Left half of the housing at the end of a model helicopter's tail boom. Datum: the tail shaft's axis, x forward, y left, z up; the halves meet at y = 0.

- Boom: 12 mm tube, 0.4 wall, along x, ending at x = 18.8. A 2.5 mm hole faces left at x = 25.8. The boom must neither slide nor turn.
- Bearing: 3 x 8 x 3, on the shaft, at y = 3.8 to 6.8.
- Inside: a belt pulley, 9.5 mm across its flanges, out to y = 2.3. The belt leaves through the boom.
- Idler: 8 mm across, 5 wide, on a 2 mm pin reaching y = 6 at x = 9.5, z = 8.1.
- Right half: takes 2 mm screws at (x, z) = (-8.8, 0), (6.5, -8), (31, 8.7), (22.4, ±8.7). The last two also hold a fin whose face is at y = 9.3.
- Loads: 1.9 N to the left on the bearing; belt pull about 15 N forward.
- 15,000 a year.

The half case has to place a bearing, clamp a thin tube and leave room for a belt. One moulding in PA6-GF30 does all three, with the hollows standing on the core.

The bearing's seat is 7.96 mm for a press fit, with a 0.7 mm lip outside it that takes the 1.9 N. The bosses near the shaft run right to y = 0 and meet the other half, so the screws can't change the distance between the bearings.

Around the boom everything stops 0.1 mm short of the split. There the screws squeeze the tube in a bed with a 1.5 mm wall. A 2.35 mm peg stands in the boom's hole, so it can't turn or pull out even if the clamp slackens.

The cheek starts at y = 3.6, 1.3 mm clear of the pulley's flange. The two fin bosses rise to y = 9.3.

CAD program (CadQuery, mm):

```python
"""Left tail case."""

import math
import cadquery as cq

CLEAR = 2.2  # holes for 2 mm screws: through
TIGHT = 0.04
LEAD_IN = 0.3
BOOM_D = 12
BOOM_LENGTH = 347
BOOM_X = -66
BOOM_PEG = (2.5, 7)
TAIL_GEAR, COUNTER_GEAR = (0.6, 106, 0), (0.6, 25, 0.5)
COUNTER_X = -TAIL_GEAR[0] * ((TAIL_GEAR[1] + COUNTER_GEAR[1]) / 2 + COUNTER_GEAR[2])
BELT_PITCH = 2.032
BELT_TEETH = 397
PULLEY_TEETH = 11
TAIL_X = COUNTER_X - BELT_PITCH * (BELT_TEETH - PULLEY_TEETH) / 2
TAIL_BEARING = (3, 8, 3)
CASE_Y = 7.5
CASE_LIP = 0.7
FIN_Y = 9.3
CASE_SCREWS, CASE_FIN_SCREWS, IDLER_AT = ((-8.8, 0), (6.5, -8), (31, 8.7)), ((22.4, 8.7), (22.4, -8.7)), (9.5, 8.1)


def boss(start, d, height, draft=0):
    """A round boss along +Y, narrower toward its end by the draft."""
    if draft:
        end_radius = d / 2 - height * math.tan(math.radians(draft))
        return cq.Workplane(obj=cq.Solid.makeCone(d / 2, end_radius, height, cq.Vector(*start), cq.Vector(0, 1, 0)))
    return cq.Workplane("XZ", origin=start).circle(d / 2).extrude(-height)


CASE_INSIDE, CASE_FRONT = 3.6, 35
BOOM_END = BOOM_X - BOOM_LENGTH - TAIL_X
# corners (x, z, radius)
CASE_CHEEK = [(-11.7, -2.5, 2), (-4, -7.5, 4), (4, -10.8, 3), (15.5, -10.8, 2), (BOOM_END - 1.5, -7, 0), (BOOM_END - 1.5, 7, 0), (13.5, 11.3, 3), (6, 11.3, 3), (-1, 7, 4), (-11.7, 2.5, 2)]

cheek = (
    cq.Workplane("XZ", origin=(0, CASE_INSIDE, 0))
    .polyline([(x, z) for x, z, radius in CASE_CHEEK])
    .close()
    .extrude(-(CASE_Y - CASE_INSIDE))
)
for x, z, radius in CASE_CHEEK:
    if radius:
        corner = cq.selectors.NearestToPointSelector((x, (CASE_INSIDE + CASE_Y) / 2, z))
        cheek = cheek.edges("|Y").edges(corner).fillet(radius)

case = (
    cq.Workplane("YZ", origin=(BOOM_END - 2, 0, 0))
    .circle(CASE_Y)
    .extrude(CASE_FRONT - BOOM_END + 2)
    .intersect(cq.Workplane("XY").box(60, 20 - 0.2, 40).translate((20, 10, 0)))
    .union(cheek)
    .union(
        cq.Workplane("XY", origin=(BOOM_END - 2, 0.1, -CASE_Y))
        .box(3, CASE_Y - 0.1, 2 * CASE_Y, centered=False)
    )
)

for screws, top in ((CASE_SCREWS, CASE_Y), (CASE_FIN_SCREWS, FIN_Y)):
    for x, z in screws:
        # the front screws squeeze the boom; the rear bosses meet, and set the bearings' distance
        if x > BOOM_END:
            case = case.union(boss((x, 0.1, z), 4.8, top - 0.1, 1.2))
            case = case.cut(boss((x, 0, z), CLEAR + 0.25, top, 0.8))
        else:
            case = case.union(boss((x, 0, z), 4.8, top))
            case = case.cut(boss((x, 0, z), CLEAR, top))

# the boom's socket
case = case.cut(cq.Workplane("YZ", origin=(BOOM_END, 0, 0)).circle(BOOM_D / 2).extrude(20))
case = case.cut(cq.Workplane("YZ", origin=(BOOM_END - 2, 0, 0)).circle((BOOM_D - 1.6) / 2).extrude(3))

# the tail bearing's seat
seat_d = TAIL_BEARING[1] - TIGHT
case = (
    case.cut(boss((0, 0, 0), seat_d, CASE_Y - CASE_LIP))
    .cut(boss((0, CASE_INSIDE, 0), seat_d + 2 * LEAD_IN, 2 * LEAD_IN, 45))
    .cut(boss((0, 0, 0), 6.6, CASE_Y))
)

# the idler's boss
case = case.union(boss((IDLER_AT[0], 2.7, IDLER_AT[1]), 4, CASE_INSIDE - 2.7))
case = case.cut(boss((IDLER_AT[0], 0, IDLER_AT[1]), 2, 6.1))

# the peg in the boom's hole
case = case.union(boss((BOOM_END + BOOM_PEG[1], BOOM_D / 2 + 0.3 - 0.9, 0), BOOM_PEG[0] - 0.15, 0.9))

result = case
```
